The rear tyres of our child's tricycle are hollow rubber cord, bent to a hoop. They need something inside to hold them down in the rim, so that they neither climb out nor creep round under drive.

All radii count from the wheel's centre. The cord is 12 mm thick with a 3 mm bore, and its centreline lies at 169 mm. It rests on a steel rim bed at 163 mm, between two flanges. The drive pulls on the tread with 90 N at most, at 175 mm. The cord is open at its joint until the tyre is closed, and water can get in there. Each tricycle has two such wheels, so 600 pieces a year.

A hoop drawn tight in the bore presses the tyre on its bed all the way round. At a tension of 200 N the total press is 2π × 200 = 1,257 N. With friction of about 0.6, an assumption to be tested, the tyre slips at 750 N, eight times the 90 N of drive.

Mild steel wire of 1.6 mm has an area of 2.0 mm², so the tension gives 100 MPa, well below yield. It threads easily through the 3 mm bore. Drawn tight, it lies against the bore's inner wall and bites 0.3 mm into the rubber, which puts its own centreline at 168 mm.

The ring is closed by silver soldering its ends while it is under tension. The wire has 8 µm of zinc, because nobody can see or dry it once the tyre is shut. Soldering burns the zinc off at the joint, just where water can get in. So the ends are cleaned to bare steel first, and the cooled joint is washed free of flux, dried and coated with zinc-rich paint before the cord is closed over it.

CAD program (OpenSCAD, mm):

```openscad
// Rear tyre wire.

$fn = 96;
ring_fn = 360;  // segments round the wheel

REAR = [175, 12];  // r, tyre: diameter of tyre

// a wire in the tyre's bore is drawn tight, and bites into the rubber
TYRE_BORE = 3;
TYRE_WIRE = 1.6;
TYRE_BITE = 0.3;

function tyre_r(wheel) = wheel[0] - wheel[1] / 2;

function tyre_wire_r(wheel) = tyre_r(wheel) - (TYRE_BORE - TYRE_WIRE) / 2 - TYRE_BITE;

module tyre_wire(wheel) {
    rotate_extrude($fn = ring_fn)
        translate([tyre_wire_r(wheel), 0])
            circle(d = TYRE_WIRE, $fn = 96);
}

tyre_wire(REAR);
```
